In a greased furniture actuator, 6.8 N m from a worm wheel turns this screw, which drives an acetal nut (Tr14 × 3, 50 mm long) with 6000 N of push or 4000 N of pull and must not run back when unpowered. In mm rearward from the front bearing's front face, a 6300 bearing (bore 10) lies at 0 to 11, a shim to 12, the wheel's hub (bore 10.02, key 3 × 3 × 25) to 41, a washer to 43 and an M10 lock nut to 54.4, with room for the screw's end to 57. The nut's rear end travels from −17 to −199 and may overrun by 3 each way; outward, an M10 stop collar 9 long, inside the rod's 18.5 bore, must catch its front end; the rod's eye leaves room to −262.4, and 50,000 screws are needed yearly.

Holding the load with the power off depends on the thread. Its lead angle is atan(3 / (π × 12.5)) = 4.4°, below the 5.9° friction angle of a greased thread at a friction of 0.1.

The screw is turned from 14 mm C45 bar, so the thread's crest is the bar's own surface. The thread is 240 mm long and covers the nut's travel with both overruns. Under push, the 199 mm between bearing and extended nut would buckle at π² × 210,000 × 597 / 199² = 31 kN, taking the 10.5 mm core with pinned ends.

Push leaves through the step from 14 to 10 mm: 6000 N / 75 mm² = 80 MPa. Pull crosses the 8 mm relief before the lock nut's thread: 4000 / 50 = 80 MPa, plus tightening.

The seat is 10.01 mm for a firm fit in the bearing, then 9.98 mm so that the hub slides on. Two flats, 11 mm across, hold the screw while the lock nut is tightened. Both ends are threaded M10.

The model, in CadQuery:

```python
"""Lead screw, along z, which runs rearward; the front bearing's front face lies at z = -20."""

from math import radians, tan
import cadquery as cq

STROKE = 182
OVERRUN = 3  # from where a limit switch opens to the hard stop
FRONT = -34
SPIGOT_L = 32
SCREW_D = 14
LEAD = 3
FLANK = 15
SCREW_ROOT = 10.5
SCREW_FLOOR = 0.95
THREAD_END = -32
RUN_OUT = 5
RUN_OUT_D = 10.3
FLATS = 11
FLATS_END = -22
JOURNAL, JOURNAL_FIT, HUB_SEAT, JOURNAL_END = 10, 10.01, 9.98, 20.5  # k6 in the front bearing only
TAIL_D = 10
TAIL_RELIEF = 2.5
TAIL_END = 36
KEY_W = 3
KEY_L = 25
KEY_DEPTH = 1.8
KEY_X = 5
FRONT_BEARING, FRONT_BEARING_X = (18, 35, 11), -20  # 6300: inner ring, outside, width
NUT_L = 18
NUT_X = FRONT - OVERRUN - NUT_L
STOP_X = NUT_X - SPIGOT_L - STROKE - OVERRUN
STOP_L = 9
SCREW_TIP = STOP_X - STOP_L - 0.5


def spun(*steps):
    """Revolves (height, diameter) steps about the z axis."""
    points = [(0, steps[0][0]), *[(d / 2, z) for z, d in steps], (0, steps[-1][0])]
    return cq.Workplane("XZ").polyline(points).close().revolve(360, (0, 0), (0, 1))


def cut_helix(body, crest, root, lead, flank, floor, start, turns):
    """Cuts a right-hand groove outside."""
    rim = crest / 2 + 0.2
    mouth = floor / 2 + (rim - root / 2) * tan(radians(flank))
    turn = (
        cq.Workplane("XZ")
        .polyline([(root / 2, -floor / 2), (rim, -mouth), (rim, mouth), (root / 2, floor / 2)])
        .close()
        .sweep(cq.Workplane(obj=cq.Wire.makeHelix(lead, lead, root / 2)), isFrenet=True)
        .val()
    )
    for first in (0, 1):
        grooves = [turn.moved(cq.Location((0, 0, start + k * lead))) for k in range(first, turns, 2)]
        body = body.cut(cq.Workplane("XY").newObject(grooves), clean=False)
    return body


relief, neck, seat = JOURNAL_END + TAIL_RELIEF, STOP_X - TAIL_RELIEF, FRONT_BEARING_X + FRONT_BEARING[2]
screw = spun(
    (SCREW_TIP, TAIL_D - 2), (SCREW_TIP + 1, TAIL_D), (neck, TAIL_D), (neck, TAIL_D - 2), (STOP_X, TAIL_D - 2),
    (STOP_X, SCREW_D - 1.6), (STOP_X + 0.8, SCREW_D), (THREAD_END, SCREW_D), (THREAD_END, RUN_OUT_D),
    (THREAD_END + RUN_OUT, RUN_OUT_D), (THREAD_END + RUN_OUT, SCREW_D), (FRONT_BEARING_X, SCREW_D),
    (FRONT_BEARING_X, JOURNAL_FIT), (seat - 1, JOURNAL_FIT), (seat, HUB_SEAT), (JOURNAL_END, HUB_SEAT),
    (JOURNAL_END, TAIL_D - 2), (relief, TAIL_D - 2), (relief, TAIL_D), (TAIL_END - 1, TAIL_D), (TAIL_END, TAIL_D - 2),
)
screw = cut_helix(
    screw, SCREW_D, SCREW_ROOT, LEAD, FLANK, SCREW_FLOOR, STOP_X - LEAD, (THREAD_END - STOP_X) // LEAD + 2
)
keyway = (
    cq.Workplane("XZ")
    .workplane(offset=KEY_DEPTH - JOURNAL / 2)
    .center(0, KEY_X)
    .slot2D(KEY_L, KEY_W, 90)
    .extrude(-KEY_W)
)
flats = (  # spanner flats
    cq.Workplane("XY")
    .workplane(offset=FLATS_END)
    .rarray(FLATS + SCREW_D, 1, 2, 1)
    .rect(SCREW_D, SCREW_D)
    .extrude(THREAD_END + RUN_OUT - FLATS_END)
)
screw = screw.cut(keyway).cut(flats)

result = screw
```
